The upper part of a small servo's case closes the gear room and fixes the servo to its model. z is measured from the servo's floor, y from the centre of the plan.

1. It meets the case below at z 15.9, on a plan of 12 x 23 mm. Two features of that case enter it and locate it, with 0.05 mm play a side: a lip 0.8 mm high inside the walls, from y -2.6 to -10.6, and a round wall 10.1 mm across at y 5.8, up to z 21.
2. Four 1.2 mm thread-forming screws come from below at 9.2 x 20.2 mm and end at z 21.
3. It locates a 10 x 2.5 mm ball bearing at y 5.8, top face z 26.85, by the outer ring only. Load 224 N. A 5.9 mm spline passes out through the top.
4. It holds two brass bushes, flared ends down: 2.3 x 2.4 mm at y -0.8 from z 24.1, loaded with 150 N, and 2.2 x 2 mm at y -6.2 from z 21.35.
5. A 9.9 mm wheel turns under the bearing, z 21.25 to 24. Lower in the gear room turn an 8.82 mm wheel at y -0.8, z 19.35 to 21.05, and an 8.55 mm wheel at y -6.2, z 18.25 to 19.05.
6. It rests on bearers at z 21, 23.2 mm apart, with two screws at 28 mm centres.
7. Yearly need: 30,000.

Bearing, bushes and mounting screws all load this one part, so it is a single moulding in 30% glass-filled nylon. The mould parts under the lugs at z 21, and the walls draft away from there in both directions.

The bearing seat is 9.97 mm for a light press. The side wall beside it is still nearly 1 mm thick, in a case 12 mm wide. The end wall is thinner: 0.67 mm at the seat, between solid corners, and 0.56 mm just above the seam, where the wheel's room cuts into it. The 0.15 mm chamfer outside leaves 0.41 mm at the seam face itself. A relief above the seat keeps the inner ring free, and the spline leaves through a 6.1 mm hole.

Under the roof, a solid bulkhead joins the bearing seat to the main bush's boss, since these carry the highest loads. The second boss hangs lower and is braced to both side walls.

The lugs are 1.5 mm thick, with open-ended slots 2.6 mm wide. The screws form about 5 mm of thread in 1 mm pilot holes, which go 0.9 mm deeper than the screws. The top steps up over the bearing and main bush; the dimple is appearance only.

The model, in CadQuery:

```python
"""Top cover."""

import math
import cadquery as cq

LENGTH, WIDTH, HEIGHT = 23, 12, 27.5
CORNER_R, EDGE_R = 0.5, 0.3
DRAFT = 0.5
WALL, INSIDE_R, FLOOR_R = 0.8, 0.4, 0.25
DECK_Z = 15.9
SEAM_CHAMFER = 0.15
LIP_PLAY = 0.05
OUTPUT_Y = 5.8
STEP, STEP_RUN, STEP_R, STEP_FOOT_R = 0.4, 0.45, 0.5, 0.2
NARROW_Z, WIDE_Z, BASE_Z = HEIGHT - STEP, HEIGHT - 2 * STEP, HEIGHT - 3 * STEP
BOSS_D = 10.9
NARROW_TONGUE, WIDE_TONGUE = (4.3, -7.6, 7.3), (8.3, -9.6, 10.1)  # width, end_y, shoulder_r
TONGUE_BLEND_R, TONGUE_CORNER_R = 2.3, 0.7
FADE_Y, FADE_R = -7.2, 6  # the rounded edge of the base level runs out along the sides
DIMPLE_Y, DIMPLE_D, DIMPLE_DEPTH, PIP_D = -10.3, 1.4, 0.3, 0.4
SPLINE_HOLE_D = 6.1
TAB_SPAN, TAB_TOP_Z, TAB_R, TAB_EDGE_R = 32.6, 22.5, 1, 0.2
TAB_T = 1.5
TAB_Z = TAB_TOP_Z - TAB_T
SLOT_W, SLOT_PITCH = 2.6, 28
SCREW_D = 1.2
SCREW_GRID = (9.2, 20.2)
PILOT_D = 1
PILOT_DEPTH = 6
COVER_POST_R = 1.3
SECOND_PINION_TEETH, THIRD_WHEEL_TEETH, THIRD_WHEEL_MODULE = 11, 43, 0.2
THIRD_PINION_TEETH, OUTPUT_WHEEL_TEETH, OUTPUT_WHEEL_MODULE = 12, 32, 0.3
MAIN_Y = OUTPUT_Y - OUTPUT_WHEEL_MODULE * (THIRD_PINION_TEETH + OUTPUT_WHEEL_TEETH) / 2
SECOND_Y = MAIN_Y - THIRD_WHEEL_MODULE * (SECOND_PINION_TEETH + THIRD_WHEEL_TEETH) / 2
SEAT_PRESS, BUSH_PRESS = 0.03, 0.02  # in plastic: a bearing, a smooth bush
BREAK, LEAD_IN, MOUTH_ANGLE = 0.1, 0.3, 60
SECOND_PIN_D = 0.8
END_PLAY = 0.2  # end float of the gears on a pin together
MAIN_TOP_BUSH_D, MAIN_TOP_BUSH_LENGTH = 2.3, 2.4
SECOND_BUSH_D, SECOND_BUSH_LENGTH = 2.2, 2
FIRST_Z, FIRST_LENGTH = 16.15, 3.2
SECOND_Z, SECOND_LENGTH = 18.25, 3
THIRD_Z, THIRD_LENGTH = FIRST_Z + FIRST_LENGTH, 4.65
SPLINE_TOP_Z = 31.2
OUTPUT_GEAR_Z = 21.25
BEARING_BORE, BEARING_D, BEARING_WIDTH, BEARING_RING, BEARING_Z = 6, 10, 2.5, 0.5, 24.35
UPPER_SEAT_Z = BEARING_Z + BEARING_WIDTH
CEILING_Z = BASE_Z - WALL
COVER_ROOM_R = 5.1
MAIN_BOSS_D, SECOND_BOSS_D = 4.2, 3.8
MAIN_BOSS_Z = THIRD_Z + THIRD_LENGTH + END_PLAY / 2
SECOND_BOSS_Z = SECOND_Z + SECOND_LENGTH + END_PLAY / 2


def level(z):
    return cq.Workplane("XY", origin=(0, 0, z))


def lean(height):
    """How far a drafted wall moves over a height."""
    return height * math.tan(math.radians(DRAFT))


def drafted(outline, from_z, to_z, run=None):
    """An outline drawn up or down from one level to another, narrowing by the draft or by a given run."""
    if run is None:
        run = lean(abs(to_z - from_z))
    end = outline(run).moved(cq.Location((0, 0, to_z - from_z)))
    return level(from_z).placeSketch(outline(0), end).loft(ruled=True)


def seat(y, z, diameter, depth, lead_in, angle=90):
    """A flat-bottomed hole up from a boss's face, with a chamfered mouth."""
    radius, flare = diameter / 2, lead_in * math.tan(math.radians(angle / 2))
    return (
        cq.Workplane("XZ", origin=(0, y, z))
        .polyline([(0, 0), (0, depth), (radius, depth), (radius, lead_in), (radius + flare, 0)])
        .close()
        .revolve(360, (0, 0, 0), (0, 1, 0))
    )


def case_outline(inset):
    return cq.Sketch().rect(WIDTH - 2 * inset, LENGTH - 2 * inset).vertices().fillet(CORNER_R - inset)


def room_outline(inset):
    """The room inside the case's walls and between its four screw posts, with its outer corners rounded."""
    wall, post_r = WALL + LIP_PLAY + inset, COVER_POST_R + inset
    return (
        cq.Sketch()
        .rect(WIDTH - 2 * wall, LENGTH - 2 * wall)
        .rarray(SCREW_GRID[0] + 2 * post_r, SCREW_GRID[1] + 2 * post_r, 2, 2)
        .rect(4 * post_r, 4 * post_r, mode="s")
        .reset()
        .vertices("not(<X or >X or <Y or >Y)")
        .fillet(post_r)
        .reset()
        .vertices("<X or >X or <Y or >Y")
        .fillet(INSIDE_R - inset)
    )


def tongue_outline(tongue, inset):
    """A tongue's foot: it leaves an arc about the output by a blend on each side."""
    width, end_y, shoulder_r = tongue
    half, shoulder, end_y = width / 2 - inset, shoulder_r - inset, end_y + inset
    blend_r, corner_r = TONGUE_BLEND_R + inset, TONGUE_CORNER_R - inset
    far_y = LENGTH / 2 + 2 - inset
    blend_x = half + blend_r
    blend_y = OUTPUT_Y - math.sqrt((shoulder + blend_r) ** 2 - blend_x**2)
    share = shoulder / (shoulder + blend_r)
    meet = (blend_x * share, OUTPUT_Y + (blend_y - OUTPUT_Y) * share)
    wire = (
        cq.Workplane("XY")
        .moveTo(-shoulder, far_y)
        .lineTo(-shoulder, OUTPUT_Y)
        .tangentArcPoint((-meet[0], meet[1]), relative=False)
        .tangentArcPoint((-half, blend_y), relative=False)
        .lineTo(-half, end_y + corner_r)
        .tangentArcPoint((corner_r - half, end_y), relative=False)
        .lineTo(half - corner_r, end_y)
        .tangentArcPoint((half, end_y + corner_r), relative=False)
        .lineTo(half, blend_y)
        .tangentArcPoint(meet, relative=False)
        .tangentArcPoint((shoulder, OUTPUT_Y), relative=False)
        .lineTo(shoulder, far_y)
        .close()
        .val()
    )
    return cq.Sketch().face(wire)


def boss_outline(inset):
    return cq.Sketch().push([(0, OUTPUT_Y)]).circle(BOSS_D / 2 - inset)


def step(outline, z):
    """One step of the top face: a sloping edge, blended at its top and at its foot, on a pad that is sunk into the level below."""
    pad = level(z).placeSketch(outline(-BREAK)).extrude(-EDGE_R / 2)
    raised = drafted(outline, z, z + STEP, STEP_RUN).faces(">Z").edges().fillet(STEP_R).union(pad)
    ledge = raised.faces("|Z").filter(lambda f: abs(f.Center().z - z) < BREAK).val()
    return raised.newObject(ledge.innerWires()[0].Edges()).fillet(STEP_FOOT_R)


def top_relief():
    """The base level, with its rounded far end, and the two tongues, all wider than the case."""
    inset = 2 * lean((BASE_Z - TAB_Z) / 2)
    flare = WIDTH - inset + 2 * FADE_R
    side_x, end_y = (WIDTH - inset) / 2, -(LENGTH - inset) / 2
    diagonal = FADE_R * math.sqrt(0.5)
    relief = (
        level(TAB_Z)
        .moveTo(-flare / 2, FADE_Y + LENGTH + 2)
        .lineTo(-flare / 2, FADE_Y + FADE_R)
        .threePointArc((-flare / 2 + diagonal, FADE_Y + diagonal), (-side_x, FADE_Y))
        .lineTo(-side_x, end_y + CORNER_R)
        .tangentArcPoint((CORNER_R - side_x, end_y), relative=False)
        .lineTo(side_x - CORNER_R, end_y)
        .tangentArcPoint((side_x, end_y + CORNER_R), relative=False)
        .lineTo(side_x, FADE_Y)
        .threePointArc((flare / 2 - diagonal, FADE_Y + diagonal), (flare / 2, FADE_Y + FADE_R))
        .lineTo(flare / 2, FADE_Y + LENGTH + 2)
        .close()
        .extrude(BASE_Z - TAB_Z)
    )
    relief = relief.faces(">Z").edges().filter(lambda e: e.Center().y < FADE_Y + FADE_R - 1).fillet(EDGE_R)
    # lower down the walls keep their draft
    relief = relief.union(level(BASE_Z - 1).rect(2 * flare, 2 * LENGTH).extrude(-HEIGHT))
    for tongue, z in ((WIDE_TONGUE, BASE_Z), (NARROW_TONGUE, WIDE_Z)):
        relief = relief.union(step(lambda inset: tongue_outline(tongue, inset), z))
    return relief


def tab_outline(inset):
    slot_y = (SLOT_PITCH + TAB_SPAN / 2) / 2
    return (
        cq.Sketch()
        .rect(WIDTH - 2 * inset, TAB_SPAN - 2 * inset)
        .push([(0, -slot_y), (0, slot_y)])
        .slot(TAB_SPAN / 2, SLOT_W + 2 * inset, angle=90, mode="s")
        .reset()
        .vertices("<Y or >Y")
        .fillet(TAB_R - inset)
    )


def tabs():
    """Both mounting tabs as one plate, with a soft upper edge."""
    return drafted(tab_outline, TAB_Z, TAB_TOP_Z).faces(">Z").edges().fillet(TAB_EDGE_R)


def output_room():
    """The room for the output wheel, which leads the upper bearing into its seat; a relief clears the inner ring."""
    room_r, seat_r = COVER_ROOM_R - lean(OUTPUT_GEAR_Z - DECK_Z), (BEARING_D - SEAT_PRESS) / 2
    relief_r, relief_z = BEARING_BORE / 2 + 1.5 * BEARING_RING, UPPER_SEAT_Z + BREAK
    return (
        cq.Workplane("XZ", origin=(0, OUTPUT_Y, 0))
        .polyline([
            (0, DECK_Z), (COVER_ROOM_R, DECK_Z), (room_r, OUTPUT_GEAR_Z), (room_r, MAIN_BOSS_Z), (seat_r, MAIN_BOSS_Z + LEAD_IN), (seat_r, UPPER_SEAT_Z),
            (relief_r, UPPER_SEAT_Z), (relief_r, relief_z), (SPLINE_HOLE_D / 2, relief_z), (SPLINE_HOLE_D / 2, SPLINE_TOP_Z), (0, SPLINE_TOP_Z),
        ])
        .close()
        .revolve(360, (0, 0, 0), (0, 1, 0))
    )


def second_boss_outline(inset):
    return cq.Sketch().push([(0, SECOND_BOSS_Y)]).circle(SECOND_BOSS_D / 2 - inset)


def brace_outline(inset):
    thickness = WALL + 2 * lean(CEILING_Z - SECOND_BOSS_Z)
    return cq.Sketch().push([(0, SECOND_BOSS_Y)]).rect(WIDTH - WALL - 2 * inset, thickness - 2 * inset)


SECOND_BOSS_Y = MAIN_Y - THIRD_WHEEL_MODULE * (SECOND_PINION_TEETH + THIRD_WHEEL_TEETH) / 2

cover = drafted(case_outline, TAB_Z, NARROW_Z).faces(">Z").edges().fillet(EDGE_R)
cover = cover.intersect(top_relief()).union(step(boss_outline, NARROW_Z))
cover = cover.union(drafted(case_outline, TAB_Z, DECK_Z))  # skirt
cover = cover.faces("<Z").edges().chamfer(SEAM_CHAMFER).union(tabs())

dimple_r = (DIMPLE_D**2 / 4 + DIMPLE_DEPTH**2) / (2 * DIMPLE_DEPTH)
cover = cover.cut(cq.Workplane("XY", origin=(0, DIMPLE_Y, BASE_Z + dimple_r - DIMPLE_DEPTH)).sphere(dimple_r))
cover = cover.union(level(BASE_Z - DIMPLE_DEPTH / 2).moveTo(0, DIMPLE_Y).circle(PIP_D / 2).extrude(-DIMPLE_DEPTH))

cover = cover.cut(drafted(room_outline, DECK_Z, CEILING_Z).faces(">Z").edges().fillet(FLOOR_R))  # gear room

# bearing bulkhead, main boss and their ribs
bulkhead_y = (MAIN_Y - WALL / 2, (LENGTH - WALL) / 2)
bulkhead = (
    level(MAIN_BOSS_Z)
    .moveTo(0, sum(bulkhead_y) / 2)
    .rect(WIDTH - WALL, bulkhead_y[1] - bulkhead_y[0])
    .extrude(CEILING_Z - MAIN_BOSS_Z)
    .moveTo(0, MAIN_Y)
    .circle(MAIN_BOSS_D / 2)
    .extrude(CEILING_Z - MAIN_BOSS_Z)
    .moveTo(0, (MAIN_Y + SECOND_BOSS_Y) / 2)
    .rect(WALL, MAIN_Y - SECOND_BOSS_Y)
    .extrude(CEILING_Z - MAIN_BOSS_Z)
)
cover = cover.union(bulkhead)

# second boss, braced to the side walls
second_boss = drafted(second_boss_outline, CEILING_Z, SECOND_BOSS_Z).union(drafted(brace_outline, CEILING_Z, SECOND_BOSS_Z))
cover = cover.union(second_boss)

cover = cover.cut(output_room())
cover = cover.cut(seat(MAIN_Y, MAIN_BOSS_Z, MAIN_TOP_BUSH_D - BUSH_PRESS, MAIN_TOP_BUSH_LENGTH, LEAD_IN, MOUTH_ANGLE / 2))
# the boss is cored beyond the bush
cover = cover.cut(seat(SECOND_BOSS_Y, SECOND_BOSS_Z, SECOND_BUSH_D - BUSH_PRESS, SECOND_BUSH_LENGTH, LEAD_IN, MOUTH_ANGLE / 2))
cover = cover.cut(
    level(SECOND_BOSS_Z).moveTo(0, SECOND_BOSS_Y).circle(SECOND_PIN_D / 2 + 2 * BREAK).extrude(CEILING_Z - SECOND_BOSS_Z)
)
cover = (
    cover.faces("<Z")
    .workplane(origin=(0, 0, DECK_Z))
    .rarray(*SCREW_GRID, 2, 2)
    .cskHole(PILOT_D, SCREW_D, 60, depth=PILOT_DEPTH)
)

result = cover
```
